Above a floating screwdriver, a compression spring needs a fixed abutment whose preload can be set and locked from above. Quantity: 400 a year, one per machine.

Measure y back from the screwdriver's axis and z up from the top of the tool plate that carries the part. That plate is 70 wide and spans y 50 to 58, with M4 threads in its top at x ±14, y 54. It is screwed to a wider plate behind it, whose front face stands at y 58 and reaches up to z 10. The spring stands at x 0, y 32; its loose seat lies at z -10 and takes the tip of an M6 screw. The spring pushes up with 90 N at most, at full float and full preload. The screwdriver's plug, 15 in diameter, moves up and down on the axis.

On the right side, a sensor lead's clip needs an M4 thread at y 35.5, z 5.

The spring pushes up 18 ahead of the plate, so this is a short cantilever. A flat 6061 block, 70 x 33.3 and 10 thick, lies on the plate's top edge. At the plate's front 90 N x 18 mm gives only 1.4 MPa; the thickness is there for the threads.

The M6 preload thread uses all 10 mm, and a lock nut on top holds the setting. The clip's M4 thread goes 9 deep into the right edge, midway up.

Prying decides the screws. The block tips about its rear edge, 3.8 behind them, with the spring 25.8 ahead of that edge: 90 x 25.8 / 3.8 = 610 N, or 305 N for each M4, which a normal tightening covers.

The front edge stays at y 24.5, 17 clear of the plug, and its corners are rounded to 4 where hands reach past.

The part in CadQuery (millimetres):

```python
"""Spring bracket. x and y are the brief's; z is 260 at the tool plate's top, where the brief has 0."""

import math
import cadquery as cq

CLEARANCE = {3: 3.4, 4: 4.5, 5: 5.5, 6: 6.6, 8: 9}
PITCH = {3: 0.5, 4: 0.7, 5: 0.8, 6: 1, 8: 1.25}
PLAIN_WASHER = (4.3, 9, 0.8)

TOOL_PLATE_HALF, TOOL_PLATE_Y, TOOL_PLATE_Z = 35, (50, 58), (90, 260)
SPRING_Y = 32
BRACKET_TOP = 270
SPRING_BRACKET_FIX = [(x, sum(TOOL_PLATE_Y) / 2) for x in (-14, 14)]
P_CLIP_T = 1.2
P_CLIP_GAP = 0.2
P_CLIP_SCREW = 9.5
P_CLIP_LEGS = 2 * P_CLIP_T + P_CLIP_GAP
P_CLIP = (TOOL_PLATE_HALF, 45, (TOOL_PLATE_Z[1] + BRACKET_TOP) / 2)  # holds the float sensor's lead on the spring bracket
P_CLIP_FIX = (P_CLIP[0], P_CLIP[1] - P_CLIP_SCREW, P_CLIP[2])

# blind and three pitches past the screw's tip
P_CLIP_DEPTH = math.ceil(10 - (P_CLIP_LEGS + PLAIN_WASHER[2]) + 3 * PITCH[4])

front, back = SPRING_Y - 7.5, TOOL_PLATE_Y[1] - 0.2

bracket = (
    cq.Workplane("XY", origin=(0, front, TOOL_PLATE_Z[1]))
    .box(2 * TOOL_PLATE_HALF, back - front, BRACKET_TOP - TOOL_PLATE_Z[1], centered=(True, False, False))
    .edges("|Z and <Y")
    .fillet(4)
    .copyWorkplane(cq.Workplane("XY", origin=(0, 0, BRACKET_TOP)))
    .pushPoints(SPRING_BRACKET_FIX)
    .hole(CLEARANCE[4])
    .pushPoints([(0, SPRING_Y)])
    .hole(6)
    .copyWorkplane(cq.Workplane("YZ", origin=P_CLIP_FIX))
    .circle(4 / 2)
    .cutBlind(-P_CLIP_DEPTH)
)

result = bracket
```
